Please design the spring on the right of a training arm's shoulder. It carries half the arm's weight: 4.6 Nm at rest, and about slack when the arm leans 40° back. Forward, the arm leans 62° beyond rest.

It sits round the shoulder axis between the arm's hub and a fixed cheek, faces 41 mm apart, in a drum of 68 mm bore whose mouth narrows to 65.6 mm from 6.5 mm short of the cheek. A 6 mm pin on each face, centred 22.8 mm from the axis, steadies the end coils from inside.

Both faces take an axial leg at radius 29.5, up to 10 mm deep, in a 5.3 mm hole countersunk to 7.7 mm. Seen from the cheek, at rest, the cheek's hole is 210° clockwise of the hub's, and leaning forward turns the hub anticlockwise. Two pads on the hub, 4 mm high, lie 14° and 94° anticlockwise of its hole. To set the arm's rest height, each face has a second such hole: 14° clockwise of the first on the hub, which slackens the spring, and 17° clockwise on the cheek, which tightens it.

Dry, greased, used daily. One per product, 120 a year.

Slack at 40° back and 4.6 Nm at rest ask for about 6.6 Nm/rad. Wire of 5.1 mm on a 57 mm mean diameter with 5.5 turns gives 206,000 × 5.1⁴ / (64 × 57 × 5.5) = 6.95 Nm/rad, so rest is 38° of wind.

At the forward stop the wind is 100° and the torque 12.1 Nm. That is 930 MPa in bending, which spring steel wire of this size takes. With the leg in the cheek's second hole it is 117°, 14.2 Nm and 1,090 MPa, so the wire must be a high-tensile grade of at least 1,600 MPa, 70% of which is 1,120 MPa.

It is wound left-handed, so leaning forward closes the coil. Starting clockwise from the hub's leg, the coil has also climbed clear of the two pads before it reaches them.

Outside it measures 62.1 mm, 3 mm clear of the drum all round and 1.75 mm clear of its mouth. Opened furthest, with the arm full back and the leg in the hub's second hole, it grows to 63.7 mm and still clears the mouth by 0.9 mm. The bends into the legs reach further out than the coil, up to 29.5 + 2.55 = 32.05 mm from the axis, and clear the drum by 1.9 mm and its mouth by 0.7 mm. A pitch of 5.5 mm leaves 0.4 mm between turns, so they don't rub. The coil is 35.4 mm long and fits the 41 mm gap. Each end bends over a radius of 1.5 wires into a straight axial leg that enters its face by 9.5 mm. The shape is the spring as fitted at rest.

The model, in CadQuery:

```python
"""Right shoulder spring, about z and centred on the origin, midway between the faces; z runs from hub to cheek, and the hub's leg is on +x."""

import math
import cadquery as cq


class Coil:
    def __init__(self, wire, radius, turns, pitch, leg, hand, preload):
        self.wire, self.radius, self.turns, self.pitch = wire, radius, turns, pitch
        self.leg, self.hand, self.preload = leg, hand, preload


SHOULDER_COIL = Coil(5.1, 28.5, 5.5, 5.5, 7.2, -1, 38)  # two of 6.95 Nm/rad
LEG_BEND = 1.5


def polar(radius, degrees):
    return radius * math.cos(math.radians(degrees)), radius * math.sin(math.radians(degrees))


UP = cq.Vector(0, 0, 1)


def leg_lead(coil):
    """Degrees from the end of the coil to its leg."""
    return coil.hand * math.degrees(math.atan2(LEG_BEND * coil.wire, coil.radius))


coil = SHOULDER_COIL

bend, rise, count = LEG_BEND * coil.wire, coil.turns * coil.pitch, round(24 * coil.turns)


def along(f, u=0, v=0):
    """The point a fraction f along the coil, moved u along its tangent and v up."""
    angle = leg_lead(coil) + coil.hand * 360 * coil.turns * f
    x, y = polar(coil.radius, angle)
    dx, dy = polar(u, angle + 90)
    return cq.Vector(x + dx, y + dy, rise * (f - 0.5) + v)


leg = [(u, bend - v) for v, u in (polar(bend, a) for a in (30, 50, 70, 90))] + [(bend, bend + coil.leg * k / 4) for k in (1, 2, 3, 4)]
places = [along(0, -coil.hand * u, -v) for u, v in leg[::-1]] + [along(k / count) for k in range(count + 1)]
places += [along(1, coil.hand * u, v) for u, v in leg]

wire = cq.Edge.makeSpline(places, tangents=[UP, UP])
path = cq.Wire.assembleEdges([wire.trim(wire.paramAt(k / 4), wire.paramAt((k + 1) / 4)) for k in range(4)])
spring = (
    cq.Workplane("XY", origin=places[0].toTuple())
    .circle(coil.wire / 2)
    .sweep(path, transition="transformed")
)

result = spring
```
